- Two of these stand a servo on a flat deck, one against each of its opposite faces. The servo tips the bed of a small truck.
- Datum: on the deck's top, in the plane of the servo's face, midway along it; x away from the servo, mm.
- Servo: two M2.5 threads in that face, 8.1 above the deck and 27 apart. Its underside floats 4.85 above the deck.
- Deck: two M2.5 screws from below at x -9.1, so under the servo, 22 apart. No tool reaches in there.
- The pair together holds 3.3 N m about an axis square to the face.
- Room: the bed's bracket swings 34 or more above the deck.
- Needed: 40 a year, for indoor use with dry sand about.

The deck screws lie under the servo, so each foot is a small angle with its base turned inward. It is 1.9 mm aluminium 5052-H32, laser cut, bent and black anodised. Base and a self-clinching nut together are 1.9 + 1.5 = 3.4 mm high and fit the 4.85 mm gap. The nuts are pressed in beforehand, since nothing can be held there later.

The length of 34 mm resists the torque. One foot takes 1.65 N m, and a screw pulls against the far end of the base, 11 + 17 = 28 mm away: 59 N. Between flange and screw this bends the base with 59 x 10 = 590 N mm. Beside the nut hole 12.8 mm of width is left, so the stress is 77 MPa, under half the yield.

The flange is 15 mm high. Its two holes lie so near the bend that bending would pull them out of round, so they are drilled afterwards.

CAD program (CadQuery, mm):

```python
"""Servo foot. One of two angles that are set against the tipping servo's faces."""

import cadquery as cq

SIDES = (1, -1)  # either way from a pair's middle
T = 1.9  # the stock sheet nearest to 2 mm
BEND_R = T  # inside radius
CORNER_R = 3
M25_CLEAR = 2.9
CLINCH_HOLE = 4.2
DECK_Z = 72
DECK_TOP = DECK_Z + T
SERVO_HOLE_X = 13.5
SERVO_ROWS = (10.5, -41.5)
TIP_Z = 123.5
FOOT_L, FOOT_H, FOOT_BASE, FOOT_NUTS_IN, FOOT_NUTS_APART = 34, 15, 20, 11, 22


def pair_of(centre, x, y=0):
    return [(centre[0] + s * x / 2, centre[1] + s * y / 2) for s in SIDES]


FOOT_SERVO_HOLES = pair_of((0, TIP_Z - DECK_TOP + SERVO_ROWS[1]), 2 * SERVO_HOLE_X)
FOOT_HOLES = pair_of((-FOOT_NUTS_IN, 0), 0, FOOT_NUTS_APART)


def small_angle(length, base, height, nuts, openings):
    """Its origin lies on its outer corner; nuts: centres in the base; openings: a sketch on the flange."""
    outer_r = BEND_R + T
    angle = (
        cq.Workplane("XZ")
        .moveTo(-base, 0)
        .lineTo(-outer_r, 0)
        .tangentArcPoint((outer_r, outer_r))
        .lineTo(0, height)
        .lineTo(-T, height)
        .lineTo(-T, outer_r)
        .tangentArcPoint((-BEND_R, -BEND_R))
        .lineTo(-base, T)
        .close()
        .extrude(length / 2, both=True)
    )
    angle = angle.edges("|X and >Z").fillet(CORNER_R)  # outline of the flange
    angle = angle.edges("|Z and <X").fillet(CORNER_R)  # outline of the base
    clinch_holes = cq.Workplane("XY").pushPoints(nuts).circle(CLINCH_HOLE / 2).extrude(T)
    return angle.cut(openings.extrude(-T)).cut(clinch_holes)


holes = cq.Workplane("YZ").pushPoints(FOOT_SERVO_HOLES).circle(M25_CLEAR / 2)

result = small_angle(FOOT_L, FOOT_BASE, FOOT_H, FOOT_HOLES, holes)
```
